This part closes the drive end of a servo motor and hangs the motor on its machine. Depths run backward from the mounting face, which is 180 mm square; angles are counter-clockwise from horizontal, seen from the front. The machine takes a 114.3 +0/-0.025 mm pilot, 3.2 mm high, and four M12 bolts on a 200 mm circle at 45°. A bearing, 85 mm across and 19 wide, starts at 12 mm; its cap clamps it with a nose that carries an O-ring in the same bore, and the cap's 106 mm rim ends free at 5.2 mm under four M4 screws on a 95 mm circle at 45°. The finned body starts at 18 mm with a 156 mm bore that draws slightly oval. Four M8 tie bolts enter from the front on a 180 mm circle, at 60° and every 90°, and a 3 mm dowel sits at x -22, y -81.5. Windings fill a ring 98 to 144 mm across from 27.5 mm back. The bearing brings 2,600 N radially and 490 N rearward. Coolant must stay out; 20,000 a year.

At 20,000 a year a die-casting in A380 pays, with metal only where a load passes. A hub with 5 mm of wall holds the bearing and just fits inside the windings. Eight ribs join it to the rear spigot, and the rim outside that is cored out from behind around the bolt bosses. A 3 mm lip behind the bearing takes the rearward push.

The pilot and the bearing seat are turned in one chucking from the front, so the shaft runs true to the machine. The rear spigot is 7.5 mm long with 0.07 mm of play on diameter, since the body's bore isn't quite round. Its groove leaves 1.6 mm to the bore, which squeezes a 2 mm O-ring by 20%.

The tie bolts' heads sink into counterbores 9 mm deep, which keeps them below the mounting face. Behind, the face is relieved 1.5 mm except for a narrow ring round the spigot and pads at the bolts and the dowel, so the flange bears only there.

The model, in FreeCAD:

```python
"""Front flange. The mounting face is z = 0 and +Z points to the front, so z is negative behind it."""

import FreeCAD as App
import Part
from FreeCAD import Vector
from math import cos, radians, sin, tan

flange_w, flange_t, flange_corner = 180, 18, 30
mount_r, mount_d = 100, 13.5
pilot_d, pilot_h = 114.29, 3.2
land_r, relief_r, relief_depth = 62, 78, 0.8
tie_r = 90
tie_angle = 60
tie_hole, tie_sink_d, tie_sink = 9, 16.5, 9
tie_pad_w, tie_pad_h = 23, 1.5  # the flange meets the frame on a pad at each bolt
stock, lead_in = 0.6, 0.5
flange_play = 0.035
wall = 5
groove_w = 2.8
groove_depth = 1.6
groove_land = 1.8
ramp_h, ramp_l = 0.6, 1.7  # lead-in for the cap's O-ring to ISO 3601-2, under 20 degrees
dowel_d = 3
dowel_hole = 5
dowel_at = (-22, -81.5)
arm_w = 108
front_spigot_r = 78
spigot_length = 7.5
front_od = 85
front_w = 19
front_z = -12
front_lip_r, front_hub_z = 38.5, -34
cap_r = 53
cap_gap = 0.3
cap_seat = -5.5
cap_screw_r = 47.5
cap_tap = 10

origin, z_axis = Vector(0, 0, 0), Vector(0, 0, 1)


def polar(r, angle):
    return r * cos(radians(angle)), r * sin(radians(angle))


def lean(depth, degrees=2):
    """How far a drafted wall leans over its depth."""
    return abs(depth) * tan(radians(degrees))


mount_places = [polar(mount_r, 45 + 90 * k) for k in range(4)]
tie_places = [polar(tie_r, tie_angle + 90 * k) for k in range(4)]
cap_places = [polar(cap_screw_r, 45 + 90 * k) for k in range(4)]


def turned(points):
    """A solid turned about the axis, from its half section's corners (r, z) or (r, z, fillet)."""
    corners = [Vector(p[0], 0, p[1]) for p in points]
    ends = []
    for i, p in enumerate(points):
        corner = corners[i]
        if len(p) == 3:
            radius = p[2]
            back = (corners[i - 1] - corner).normalize()
            ahead = (corners[(i + 1) % len(corners)] - corner).normalize()
            half = back.getAngle(ahead) / 2
            middle = (back + ahead).normalize()
            reach = radius / tan(half)
            ends.append((corner + back * reach, corner + middle * (radius / sin(half) - radius), corner + ahead * reach))
        else:
            ends.append((corner, None, corner))
    edges = []
    for i, (start, middle, end) in enumerate(ends):
        edges.append(Part.LineSegment(ends[i - 1][2], start).toShape())
        if middle is not None:
            edges.append(Part.Arc(start, middle, end).toShape())
    return Part.Face(Part.Wire(edges)).revolve(origin, z_axis, 360)


def turned_off(contour, side):
    """What the lathe takes off a contour, on its front (+1) or rear (-1) side."""
    air = side * max(side * z for _, z in contour) + side * 2
    return turned([*contour, (contour[-1][0], air), (contour[0][0], air)])


def band(r0, r1, z0, z1):
    return turned([(r0, z0), (r1, z0), (r1, z1), (r0, z1)])


def spigot(r, gap, length, face, side, reach):
    """A spigot's contour: end face, lead-in, seat, and the shoulder out to reach."""
    end = face + side * length
    return [(r - wall - 1, end), (r - 0.6, end), (r - gap, end - side), (r - gap, face), (reach, face)]


def ring_groove(r, face, side):
    """Root radius and flanks of the O-ring groove in a spigot."""
    return r - groove_depth, face + side * groove_land, face + side * (groove_land + groove_w)


def groove_ring(groove):
    return band(groove[0], groove[0] + groove_depth + 1, *groove[1:])


pitches = {2: 0.4, 2.5: 0.45, 3: 0.5, 4: 0.7, 8: 1.25}
tap_drills = {2: 1.6, 2.5: 2.05, 3: 2.5, 4: 3.3, 8: 6.8}


def drill_depth(size, tapped):
    """Depth of the tap drill's full diameter."""
    return tapped + 1.6 * pitches[size]


def drill_point(d):
    return d / 2 / tan(radians(70))


def tapped_hole(size, depth):
    """A blind tapped hole from z = 0 downward."""
    r, drilled = tap_drills[size] / 2, drill_depth(size, depth)
    return turned([(0, 0), (size / 2, 0), (size / 2, -depth), (r, -depth), (r, -drilled), (0, -drilled - drill_point(2 * r))])


def dowel_seat():
    return turned([(0, 0), (dowel_d / 2, 0), (dowel_d / 2, -dowel_hole), (0, -dowel_hole - drill_point(dowel_d))])


def rectangle(w, h, z, corner=0):
    """A rectangular wire centred on the axis, with rounded corners if asked."""
    x, y = w / 2 - corner, h / 2 - corner
    centres = [Vector(x, y, z), Vector(-x, y, z), Vector(-x, -y, z), Vector(x, -y, z)]
    if not corner:
        return Part.makePolygon(centres + centres[:1])
    edges = []
    for k in range(4):
        out = Vector(*polar(corner, 90 * k + 90), 0)
        edges.append(Part.makeCircle(corner, centres[k], z_axis, 90 * k, 90 * k + 90))
        edges.append(Part.LineSegment(centres[k] + out, centres[(k + 1) % 4] + out).toShape())
    return Part.Wire(edges)


def drafted_block(w, h, z, depth, degrees, corner=0):
    """A block that narrows from z over depth, or widens if degrees is negative."""
    inset = lean(depth, degrees)
    far_corner = corner - inset if corner else 0
    return Part.makeLoft([rectangle(w, h, z, corner), rectangle(w - 2 * inset, h - 2 * inset, z + depth, far_corner)], True, True)


def drafted_rounds(z, places, d, depth, degrees):
    """Cones that narrow from z over depth, or widen if degrees is negative."""
    return [Part.makeCone(d / 2, d / 2 - lean(depth, degrees), abs(depth), Vector(x, y, z), Vector(0, 0, depth)) for x, y in places]


def around(shape, x, y, count, start=0):
    """Copies of a shape moved to (x, y) and turned about the axis."""
    moved = shape.translated(Vector(x, y, 0))
    return [moved.rotated(origin, z_axis, start + 360 / count * k) for k in range(count)]


front_r, front_back = front_od / 2, front_z - front_w
cap_bore_r = cap_r + cap_gap
flange_reach = 116
flange_face = [(cap_r - 1, pilot_h), (pilot_d / 2 - lead_in, pilot_h), (pilot_d / 2, pilot_h - lead_in), (pilot_d / 2, 0), (flange_reach, 0)]
flange_bore = [(cap_bore_r + lead_in, pilot_h), (cap_bore_r, pilot_h - lead_in), (cap_bore_r, cap_seat), (front_r + ramp_h, cap_seat),
               (front_r, cap_seat - ramp_l), (front_r, front_back), (front_lip_r - 1.5, front_back)]
flange_back = spigot(front_spigot_r, flange_play, spigot_length, -flange_t, -1, flange_reach)
flange_groove = ring_groove(front_spigot_r, -flange_t, -1)


def flange_casting():
    back, end, web, step = -flange_t - stock, -flange_t - spigot_length - stock, -relief_depth - wall, cap_seat - 4.5
    rib_h, mount_boss_r = 15, 10.2
    casting = drafted_block(flange_w, flange_w, stock, back - stock, 1, flange_corner)
    casting = casting.cut(Part.makeCylinder(front_spigot_r, 60, Vector(0, 0, -30)))
    hub = turned([
        (front_lip_r - 0.7, front_hub_z), (front_lip_r - 0.4, front_back + stock), (front_r - 0.3 - lean(front_back - cap_seat), front_back + stock, 1),
        (front_r - 0.3, cap_seat + stock), (cap_bore_r - 0.9, cap_seat + stock, 1), (cap_bore_r - 0.4, pilot_h + stock),
        (pilot_d / 2 + 0.4, pilot_h + stock), (pilot_d / 2 + 0.7, stock, 1), (land_r - 0.3, stock), (land_r + 0.4, -relief_depth),
        (relief_r - 0.4, -relief_depth), (relief_r + 0.3, stock), (front_spigot_r + 0.7, stock), (front_spigot_r + 0.7, back), (front_spigot_r + 0.4, end),
        (front_spigot_r - 3.5, end), (front_spigot_r - 3.5 - lean(end - web), web, 1.5), (pilot_d / 2 + 0.5, web, 1.5), (pilot_d / 2, step, 1.5),
        (front_r + wall + lean(front_hub_z - step), step, 2), (front_r + wall, front_hub_z, 1)])
    casting = casting.fuse(hub).removeSplitter()

    # Ribs, and bosses for the cap's screws
    rib = drafted_block(front_spigot_r - front_r - 4, 4, web + 0.5, -rib_h, 2.5)
    ribs = around(rib, (front_r + front_spigot_r) / 2, 0, 8)
    casting = casting.fuse(ribs + drafted_rounds(step + 1, cap_places, 8.6, -12, 2)).removeSplitter()

    # The rim is cored out from behind, round the holes' bosses
    core_depth, core_step, draft = 14.5, 7, 2.6
    core = drafted_block(flange_w - 7, flange_w - 7, back, core_depth, draft, flange_corner - 3.5)
    kept = drafted_rounds(back, mount_places, 2 * mount_boss_r, core_depth, -draft)
    kept += around(drafted_block(20, 19, back, core_depth, -draft), mount_r + 10, 0, 4, 45)
    kept.append(drafted_block(6.5, 20, back, core_depth, -draft).translated(Vector(*dowel_at, 0)))
    # The tie bolts' bosses and the land round the spigot are wider beyond the step
    for tie_boss_r, land, z0, z1 in ((tie_hole / 2 + 3, 1.2, 0, core_step), (tie_sink_d / 2 + 2.8, 2.2, core_step, core_depth)):
        grown = lean(z0, draft)
        kept += drafted_rounds(back + z0, [(0, 0)], 2 * (front_spigot_r + land + grown), z1 - z0, -draft)
        kept += drafted_rounds(back + z0, tie_places, 2 * (tie_boss_r + grown), z1 - z0, -draft)
    for boss in kept:
        core = core.cut(boss)
    casting = casting.cut(core)

    # The back is relieved between the pads of the tie bolts, the mounting bolts and the dowel
    pad_h = stock + tie_pad_h
    relief = drafted_block(flange_w + 10, flange_w + 10, back, pad_h, 7)
    pads = drafted_rounds(back, [(0, 0)], 2 * (front_spigot_r + 4), pad_h, -7)
    pads += around(drafted_block(tie_pad_w, 35, back, pad_h, -7), (arm_w - tie_pad_w) / 2, flange_w / 2 + 2 - 35 / 2, 4)
    pads += drafted_rounds(back, mount_places, 2 * (mount_boss_r - 0.8), pad_h, -7)
    pads.append(drafted_block(5.5, 7, back, pad_h, -7).translated(Vector(*dowel_at, 0)))
    for pad in pads:
        relief = relief.cut(pad)
    casting = casting.cut(relief)

    # Cored holes
    casting = casting.cut(drafted_rounds(cap_seat + stock, cap_places, 3.1, -9, 2))
    casting = casting.cut(drafted_rounds(stock, mount_places, mount_d - 0.5, back - stock, 2))
    casting = casting.cut(drafted_rounds(stock, tie_places, tie_sink_d - 0.5, -tie_sink, 3))
    casting = casting.cut(drafted_rounds(stock - tie_sink, tie_places, tie_hole - 0.5, back - stock + tie_sink, 3))
    return casting


flange = flange_casting()
for cut in (turned_off(flange_face, 1), turned_off(flange_bore, 1), turned_off(flange_back, -1), groove_ring(flange_groove)):
    flange = flange.cut(cut)
flange = flange.cut([Part.makeCylinder(mount_d / 2, 60, Vector(x, y, -40)) for x, y in mount_places])
flange = flange.cut([Part.makeCylinder(tie_sink_d / 2, tie_sink, Vector(x, y, -tie_sink)) for x, y in tie_places])
flange = flange.cut([Part.makeCylinder(tie_hole / 2, 60, Vector(x, y, -40)) for x, y in tie_places])
flange = flange.cut([tapped_hole(4, cap_tap).translated(Vector(x, y, cap_seat)) for x, y in cap_places])
dowel = dowel_seat()
dowel.Placement = App.Placement(Vector(*dowel_at, -flange_t), App.Rotation(Vector(1, 0, 0), 180))
flange = flange.cut(dowel)

result = flange.removeSplitter()
Part.show(result)
```
